A pneumatic ram lifts a combat robot's arm. This part joins the end of its rod to a steel pin in the arm, and also sets the height of the scoop's edge above the floor.

- The pin is 16 mm in diameter, held in two bosses 25 mm across that stand 25 mm apart.
- The rod ends in an M20 × 1.5 male thread, 40 mm long, with a lock nut 10 mm thick.
- At the middle setting the pin's axis lies 66 mm from the thread's shoulder. It must adjust by 4 mm either way.
- The ram pushes with 5.7 kN and pulls with 5.2 kN.
- The joint turns 22° on the pin at each lift, with some 20 lifts a bout and only occasional oiling.

One piece a year.

The part slides on a steel pin with little oil, so I make the whole eye of phosphor bronze. It is then its own bearing, with no bush to press in. The pressure on the pin is 5,700 / (16 × 24) = 15 MPa.

It is turned from bar to 32 mm and tapped on the lathe. Its cheeks are then milled to 24 mm, which leaves 0.5 mm on each side between the bosses. The flats run 20 mm back from the pin, past the bosses' 12.5 mm radius, and the full round remains behind them for the thread.

The eye reaches 50 mm from the pin to its end face. At the middle setting 24 mm of thread is engaged. The tapping is 28 mm deep, so it can go 4 mm further in, and 4 mm out still leaves 20 mm, one diameter.

The 16 mm bore is reamed. The tip has a 5 mm chamfer.

The part in CadQuery (millimetres):

```python
"""Rod eye."""

import cadquery as cq

SIDES = (1, -1)  # right, left, seen from the scoop

PITCH = 1.5
RAM_PIN_D = 16
RAM_THREAD = 20
EYE_D, EYE_W, EYE_REACH, EYE_FLAT, EYE_THREAD = 32, 24, 50, 20, 28

base = cq.Workplane("XY", origin=(0, 0, -EYE_REACH))

flats = (
    cq.Workplane("XY", origin=(0, 0, -EYE_FLAT))
    .pushPoints([(s * (EYE_W / 2 + EYE_D) / 2, 0) for s in SIDES])
    .rect(EYE_D - EYE_W / 2, 2 * EYE_D)
    .extrude(EYE_FLAT + EYE_D)
)
pin_bore = cq.Workplane("YZ").circle(RAM_PIN_D / 2).extrude(EYE_W, both=True)
thread = base.circle(RAM_THREAD / 2).extrude(EYE_THREAD)
tap_drill = base.circle((RAM_THREAD - PITCH) / 2).extrude(EYE_THREAD + 3 * PITCH)

eye = (
    base.circle(EYE_D / 2)
    .extrude(EYE_REACH + EYE_D / 2)
    .faces(">Z")
    .edges()
    .chamfer(5)
    .cut(flats)
    .cut(pin_bore)
    .cut(thread)
    .cut(tap_drill)
)

result = eye
```
